- Forty a year, four in each rover.
- The post stands inside a flat electronics chassis and holds the 3 mm lid up from the 3 mm floor. A battery box rests on the lid.
- Clear height from floor to lid: 62 mm with the lid's gasket squeezed.
- Floor and lid each have a 4.5 mm hole on the post's axis. An M4 screw reaches 9 mm into the post from below and 6 mm from above.
- The nearest amplifier's edge is 12 mm from the axis.
- Load: the box weighs 560 N. Count on twice that over bumps, and on one post taking all of it.
- Dry inside, down to -25 °C.

Length is what matters here: 62 mm, so that the lid meets posts and squeezed gasket together. Both ends are faced on the lathe for that.

The post is a plain length of 14 mm bright bar in 6061-T6, with its outside left as drawn. It stays 5 mm clear of the amplifier. At the threaded ends the section is π/4 x (14² - 4²) = 141 mm², so 1,120 N on one post gives 8 MPa.

Both ends have the same M4 thread, 11 mm deep, which takes the longer screw with 2 mm to spare. The post can therefore go in either way up. The outer edges have a 0.5 mm chamfer.

CAD program (FreeCAD, mm):

```python
"""Lid post."""

import math
import FreeCAD as App
import Part
from FreeCAD import Vector

BAR_H = 60
GASKET_FITTED = 2
POST_D, POST_H = 14, BAR_H + GASKET_FITTED
EDGE_THREAD = 11
PITCH = {3: 0.5, 4: 0.7, 5: 0.8, 6: 1.0, 8: 1.25, 10: 1.5}
DOWN = Vector(0, 0, -1)


def drill_depth(d, depth):
    """How deep the tap drill goes under a blind thread."""
    return depth + math.ceil(3 * PITCH[d])


def tap_drill(d):
    return round(d - PITCH[d] + 0.01, 1)


def blind_thread(d, depth):
    """A blind tapped hole, down from the origin."""
    core, deep = tap_drill(d) / 2, drill_depth(d, depth)
    thread = Part.makeCylinder(d / 2, depth, Vector(0, 0, 0), DOWN)
    drill = Part.makeCylinder(core, deep - depth, Vector(0, 0, -depth), DOWN)
    tip = Part.makeCone(core, 0, core / math.tan(math.radians(59)), Vector(0, 0, -deep), DOWN)
    return thread.multiFuse([drill, tip])


post = Part.makeCylinder(POST_D / 2, POST_H)
post = post.makeChamfer(0.5, [e for e in post.Edges if isinstance(e.Curve, Part.Circle)])

hole = blind_thread(4, EDGE_THREAD)
post = post.cut(hole.translated(Vector(0, 0, POST_H)))
post = post.cut(hole.rotated(Vector(0, 0, 0), Vector(1, 0, 0), 180))

result = post
Part.show(result)
```
